Background: a rover's solar panel hangs in front of a round post, held at two heights. At each height this part joins the panel to the post. The datum is the post's axis and the underside of the panel's flange.

Requirements
- Post: 25 mm tube with a 2 mm wall. The height must be adjustable, and the tube must not be marked.
- Panel flange: 2 mm sheet lying on top of the part, holes for M4 at x ±16, 22 mm ahead of the axis.
- The panel's back is 37 mm ahead of the axis, with a 6 mm inside bend up to the flange.
- A matching cap closes round the post from behind, with M5 screws at x ±18, 12 mm below the flange.
- Load: 110 N level, and 6 N m of twist about the post.
- Four a year.

A set screw would dent a 2 mm wall, so the post is gripped all round between this block and its cap. The block's rear face stops 0.5 mm short of the post's axis. The halves therefore never meet, and the screws always squeeze the tube. With only 4 kN in each M5 and a friction of 0.15, the grip holds about 30 N m against the 6 asked.

The block is milled from 6061, 48 mm wide and 24 mm high, with a 25 mm half-round. The M5 threads at ±18 mm keep 3 mm of wall beside the post and are 10 mm deep.

Its front face is 30 mm ahead of the axis, 1 mm before the panel's bend begins, so the flange lies flat on the top. Two M4 threads, 9.5 mm deep, take the panel. They stand well ahead of the M5 holes and don't cut into them.

The part in FreeCAD (millimetres):

```python
"""Clamp block."""

import FreeCAD as App
import Part
from FreeCAD import Vector

PITCH = {2: 0.4, 2.5: 0.45, 3: 0.5, 4: 0.7, 5: 0.8, 6: 1.0}
POST_Y = 163
POST_D = 25
PANEL_Y = 126
CLAMP_W = 48
CLAMP_H = 24
CLAMP_GAP = 1
CLAMP_SCREW_X = 18
LEAF_BEND_R = 6
LEAF_SCREW_X = 16
LEAF_SCREW_Y = 15
Y, Z = Vector(0, 1, 0), Vector(0, 0, 1)
SIDES = (1, -1)


def drill(shape, places, up, d, depth):
    return shape.cut([Part.makeCylinder(d / 2, depth, place, -up) for place in places])


def tap(shape, places, up, m, depth):
    shape = drill(shape, places, up, m, depth)
    return drill(shape, places, up, m - PITCH[m], depth + 2 * PITCH[m])


def clamp_screws(y):
    return [Vector(side * CLAMP_SCREW_X, y, -CLAMP_H / 2) for side in SIDES]


def leaf_screws(y, z):
    """Through the panel's flange into the block; the panel's back lies on `y`."""
    return [Vector(side * LEAF_SCREW_X, y + LEAF_SCREW_Y, z) for side in SIDES]


def clamp_half(front, rear):
    """About the post's axis; the top is z = 0."""
    half = Part.makeBox(CLAMP_W, rear - front, CLAMP_H, Vector(-CLAMP_W / 2, front, -CLAMP_H))
    corners = [e for e in half.Edges if e.BoundBox.ZLength > CLAMP_H / 2]
    half = half.makeFillet(2, corners)
    post = Part.makeCylinder(POST_D / 2, CLAMP_H + 2, Vector(0, 0, -CLAMP_H - 1))
    return half.cut(post)


block = clamp_half(PANEL_Y + LEAF_BEND_R + 1 - POST_Y, -CLAMP_GAP / 2)
block = tap(block, clamp_screws(-CLAMP_GAP / 2), Y, 5, 10)
block = tap(block, leaf_screws(PANEL_Y - POST_Y, 0), Z, 4, 9.5)

result = block
Part.show(result)
```
